Ninety-six small pump barrels stand in a block, 8 x 12 at 9 mm pitch. A flat plate is screwed down over them. Between plate and barrels goes one piece that holds them all down, which is the part to design.

- Each barrel ends in a flange 7.7 mm across, resting on the floor of a common recess.
- From flange top to plate there is 1.75 mm.
- The recess measures 107.6 x 71.6 mm, with 3 mm corner radii.
- A 4 mm piston slides through the middle of each flange. Its O-ring lies in a seat 6 mm across, open at the top, and must not climb out.
- Fitting a tip pushes a barrel up with as much as 6 N. No barrel may lift, as that would falsify the volume.
- Flange heights differ slightly from barrel to barrel.
- Indoors, 15 to 35 °C; the O-rings are greased.
- One per machine, 200 machines a year.

A rigid plate would touch only the tallest flanges and leave the others loose. A soft sheet presses on all 96.

I take silicone of 70 Shore A, 2.0 to 2.2 mm thick, measured before cutting. In a gap of 1.75 mm the thinnest is squeezed by 0.25 mm, or 12.5%. With a modulus of about 5.5 MPa and 18.3 mm² of flange round each seat, I estimate 12.6 N on each barrel, about twice the 6 N of a tip going on. That leaves 0.13 mm for differences in height. This is still to be tested, as it depends on the rubber's hardness.

A softer sheet that presses with 7 N would fall under 6 N once the squeeze is 0.04 mm short. The lower limit is needed too, as 2 mm sheet commonly varies by 0.2 mm: at 1.8 mm it is squeezed by only 2.8%, and the softer sheet would press with 1.6 N, the harder with 2.8 N. At 2.2 mm the squeeze is 20% and the force some 20.6 N a barrel. That is 2 kN in all, or 330 N on each of the plate's six M4 screws, which they carry easily.

The sheet is 107 x 71 mm. The outer flanges span 99 + 7.7 = 106.7 mm by 63 + 7.7 = 70.7 mm, so every flange is fully covered. That leaves 0.3 mm to the recess all round, where the squeezed rubber can spread.

The 96 holes are 4.6 mm. They clear the pistons by 0.3 mm, yet the rubber laps 0.7 mm over the edge of each O-ring seat and keeps the ring in. As it touches the greased rings, I choose PFPE grease for them; a silicone one would swell the sheet.

Laser cutting gives outline and holes in one pass, without a die, which suits 200 a year.

The model below shows the sheet at its thinnest, 2 mm.

CAD program (build123d, mm):

```python
"""Barrel pad."""

import itertools
from build123d import *

def row(pitch, count, about=0):
    return [about + pitch * (k - (count - 1) / 2) for k in range(count)]


def grid(*axes):
    return list(itertools.product(*axes))


WELLS = grid(row(9, 12), row(9, 8))
PISTON_WAY = 4.6  # the rubber laps the O-rings: PFPE grease on them, never silicone
PAD = (107, 71, 3)
PAD_T = 2  # silicone 70 Shore A, 2.0 to 2.2 thick, measured before cutting


def holes(spots, d, depth=None, z=0):
    with Locations(Pos(0, 0, z)), Locations(*spots):
        Hole(d / 2, depth)


spots = WELLS

with BuildPart() as pad:
    with BuildSketch():
        RectangleRounded(*PAD)
    extrude(amount=PAD_T)
    if spots:
        holes(spots, PISTON_WAY)

result = pad.part
```
